In mm from the centre of a fidget pad (x along it, z up from the seam), four 2 mm screws enter boss faces at x -2.5 and 26.5, y ±9, z -2.7, and hold this part, which shuts in the lower controls against 50 N pushes from below. A three-lobed ball cup (outline 4.5 round a triangle of 5.4 radius, 0.5 moulding stub on one lobe tip) slides along z at x -11.7, between z -3.9 and -6.9, with 1.2 free behind it and a 0.4 high dome on 8 mm film. A rocker on 2.5 mm stubs turns ±13° about x at (34, 0, -7.5); its sprung pin, 3 wide with 0.4 nose radius, in a 5.7 × 5.1 guide reaching 6 from the pivot, must snap it over. A notched roller, 4.0 to 4.5 radius, at (21, 19.6, -1) needs a 3 × 2.4 × 6.8 pin on a 2.2 × 4 spring. A plate above lies at z 1.6; its ribs reach down to z -1.0, along y ±3.75 as far as x 4.7 and along y ±12.15 from x -18 to 17. Yearly need: 200,000.

The plate is moulded in ABS, 1.5 mm thick, with its underside on the bosses at z -2.7; that leaves the ball cup its 1.2 mm.

Walls guide the cup with 0.2 mm of play. They have a 3 mm gap at every lobe, so the moulding stub runs free whichever way the cup goes in.

Over the rocker sits a hood with a ridge, its crest 6.5 mm from the pivot. The flanks are hollow, of 8 mm radius, so the pin meets them at about 30° all through the throw and, once past the crest, drives the rocker to its stop. Two posts close the pivots from above.

The roller's pin and spring sit in a closed guide 10 mm deep, formed by a slide in the mould. It holds about 6 mm of the 6.8 mm pin, with 0.25 mm total play, so the pin can tilt by only about 2°. Ribs up to z 1.4 support the plate above after 0.2 mm. The cup lies 9.2 mm outside the screws, too far for the 1.5 mm plate alone under 50 N; there the ribs of the plate above back this one, also after 0.2 mm.

CAD program (CadQuery, mm):

```python
"""Bottom carrier."""

from math import atan2, cos, pi, radians, sin, sqrt, tan
import cadquery as cq

WALL = 2
RIB = 1.3
RIB_DRAFT = 0.6
PLAY = 0.2
CARRIER_T, CARRIER_W, UPPER_Z, LOWER_Z = 1.5, 26, 3.1, -2.7  # the faces that lie on the bosses
CLEAR_D = 2.3
LOWER_SCREWS = [(x, y) for x in (-2.5, 26.5) for y in (-9, 9)]
CLUSTER_X = -11.7
CLUSTER_R = 5.4
SEAT_H = 3
LOBE_R = 4.5
GATE_GAP = 3
FILM_D = 8
DOME_RECESS, VENT_D, VENT_OFFSET = 0.3, 1.2, 2
TIP_ROOM = 1.2  # behind the cluster seat, which tips on a stud when only one ball is pressed
TRIPLE_Z = LOWER_Z - TIP_ROOM
CLUSTER_DOME_Z = LOWER_Z + DOME_RECESS
ROLLER_L = 14.4
CLICK_ROLLER = (21, 19.6, -1)  # below the seam, so that the bottom shell alone holds it against its spring
NOTCHES, NOTCH_TIP_R, NOTCH_ROOT_R = 12, 4.6, 4
STUB_D = 2.5
STUB_L = 2.2
PIN_T, PIN_W, PIN_L, NOSE_R, GUIDE_PLAY, GUIDE_DRAFT, GUIDE_WALL = 2.4, 3, 6.8, 0.4, 0.25, 0.5, 1.2
GUIDE = (PIN_W + GUIDE_PLAY, PIN_T + GUIDE_PLAY)  # at its mouth
DETENT_SPRING = {"wire": 0.25, "outer": 2.2, "active_coils": 7, "free_length": 6, "fitted_length": 4}
NOTCH_ANGLE = atan2(NOTCH_TIP_R * sin(pi / NOTCHES), NOTCH_TIP_R * cos(pi / NOTCHES) - NOTCH_ROOT_R)  # from its middle to a flank
NOTCH_DRAFT = ROLLER_L / 2 * tan(radians(GUIDE_DRAFT))  # at the roller's middle
PIN_Y = CLICK_ROLLER[1] - NOTCH_ROOT_R - (NOSE_R - NOTCH_DRAFT) / sin(NOTCH_ANGLE) + NOSE_R - PIN_L
GUIDE_Y, GUIDE_END_Y = CLICK_ROLLER[1] - NOTCH_TIP_R - PLAY, PIN_Y - DETENT_SPRING["fitted_length"]
ROCKER_X = 34
ROCKER_Z = -7.5
ROCKER_W = 8.6
RIDGE_H = 6.5
RIDGE_SLOPE = 28
CREST_R = 0.2
FLANK_R = 8
FLANK_Y, FLANK_Z = FLANK_R * sin(radians(RIDGE_SLOPE)), RIDGE_H - FLANK_R * cos(radians(RIDGE_SLOPE))  # its centre, from the pivot

ROCKER_SEATS = [(ROCKER_X + k * (ROCKER_W + STUB_L + PLAY) / 2, 0) for k in (-1, 1)]


def lobes(z, r):
    """The outline round the three cluster balls, r from their centres."""
    return cq.Workplane("XY", origin=(CLUSTER_X, 0, z)).polygon(3, 2 * CLUSTER_R).offset2D(r)


top, half, end = LOWER_Z + CARRIER_T, CARRIER_W / 2, ROCKER_SEATS[1][0] + 0.7
roof, guide = UPPER_Z - CARRIER_T - PLAY, TRIPLE_Z - SEAT_H - PLAY
room = (GUIDE[0] + 2 * GUIDE_WALL + 0.7, 8.6)  # in which the rocker's guide swings
x, _, z = CLICK_ROLLER

carrier = (
    cq.Workplane("XY", origin=(0, 0, LOWER_Z))
    .polyline([(end, half), (-1, half), (-17, 10.8), (-20.6, 7), (-20.6, -7), (-17, -10.8), (-1, -half), (end, -half)])
    .close()
    .extrude(CARRIER_T)
    .edges("|Z")
    .fillet(3)
)
screws = cq.Workplane("XY", origin=(0, 0, LOWER_Z)).pushPoints(LOWER_SCREWS).circle(CLEAR_D / 2).extrude(CARRIER_T)
carrier = carrier.cut(screws)

# guide of the cluster seat
carrier = carrier.union(lobes(LOWER_Z, LOBE_R + PLAY + 1.2).extrude(guide - LOWER_Z, taper=RIB_DRAFT))
carrier = carrier.cut(lobes(guide, LOBE_R + PLAY).extrude(LOWER_Z - guide, taper=RIB_DRAFT))

# gaps for the seat's gate stub, whichever way it is put in
gaps = (
    cq.Workplane("XY", origin=(CLUSTER_X, 0, guide))
    .polarArray(CLUSTER_R + LOBE_R, 0, 360, 3)
    .rect(2 * WALL, GATE_GAP)
    .extrude(LOWER_Z - guide, taper=RIB_DRAFT)
)
carrier = carrier.cut(gaps)

# the recess that centres a dome, and its air vent
dome = cq.Workplane("XY", origin=(CLUSTER_X, 0, CLUSTER_DOME_Z)).circle((FILM_D + PLAY) / 2).extrude(-DOME_RECESS)
vent = cq.Workplane("XY", origin=(CLUSTER_X + VENT_OFFSET, 0, CLUSTER_DOME_Z)).circle(VENT_D / 2).extrude(RIB)
carrier = carrier.cut(dome).cut(vent)

# posts that shut the rocker's pivots in
posts = (
    cq.Workplane("XY", origin=(0, 0, LOWER_Z))
    .pushPoints(ROCKER_SEATS)
    .rect(RIB, STUB_D + 2)
    .extrude(ROCKER_Z + STUB_D / 2 + PLAY / 2 - LOWER_Z, taper=RIB_DRAFT)
)
carrier = carrier.union(posts)

# hood, with the ridge that the rocker's pin snaps over
hood = (
    cq.Workplane("XY", origin=(ROCKER_X, 0, top))
    .rect(room[0] + 2.2, room[1] + 2.2)
    .extrude(roof - top)
    .edges("|Z")
    .fillet(1)
)
carrier = carrier.union(hood)

# ribs on which the carriers back each other under a hard push
ribs = (
    cq.Workplane("XY", origin=(0, 0, top))
    .pushPoints([(x, 0), (ROCKER_X, 0)])
    .rect(RIB, CARRIER_W - 2 * RIB)
    .extrude(roof - top, taper=RIB_DRAFT)
)
carrier = carrier.union(ribs)

side = room[1] / 2
side_z = FLANK_Z + sqrt(FLANK_R**2 - (side - FLANK_Y) ** 2)
pocket = (
    cq.Workplane("YZ", origin=(ROCKER_X - room[0] / 2, 0, ROCKER_Z))
    .moveTo(-side, LOWER_Z - ROCKER_Z)
    .lineTo(side, LOWER_Z - ROCKER_Z)
    .lineTo(side, side_z)
    .threePointArc((FLANK_Y, FLANK_Z + FLANK_R), (0, RIDGE_H))
    .threePointArc((-FLANK_Y, FLANK_Z + FLANK_R), (-side, side_z))
    .close()
    .extrude(room[0])
    .edges(cq.selectors.NearestToPointSelector((ROCKER_X, 0, ROCKER_Z + RIDGE_H)))
    .fillet(CREST_R)
)
carrier = carrier.cut(pocket)

# closed guide for the roller's pin and spring
guide_l = GUIDE_Y - GUIDE_END_Y
for tip in (roof, z - GUIDE[1] / 2 - GUIDE_WALL):
    carrier = carrier.union(
        cq.Workplane("XY", origin=(x, GUIDE_Y - (guide_l + RIB) / 2, LOWER_Z))
        .rect(GUIDE[0] + 2 * GUIDE_WALL, guide_l + RIB)
        .extrude(tip - LOWER_Z, taper=RIB_DRAFT)
    )
carrier = carrier.cut(
    cq.Workplane("XZ", origin=(x, GUIDE_Y, z)).rect(*GUIDE).extrude(guide_l, taper=GUIDE_DRAFT)
)

result = carrier
```
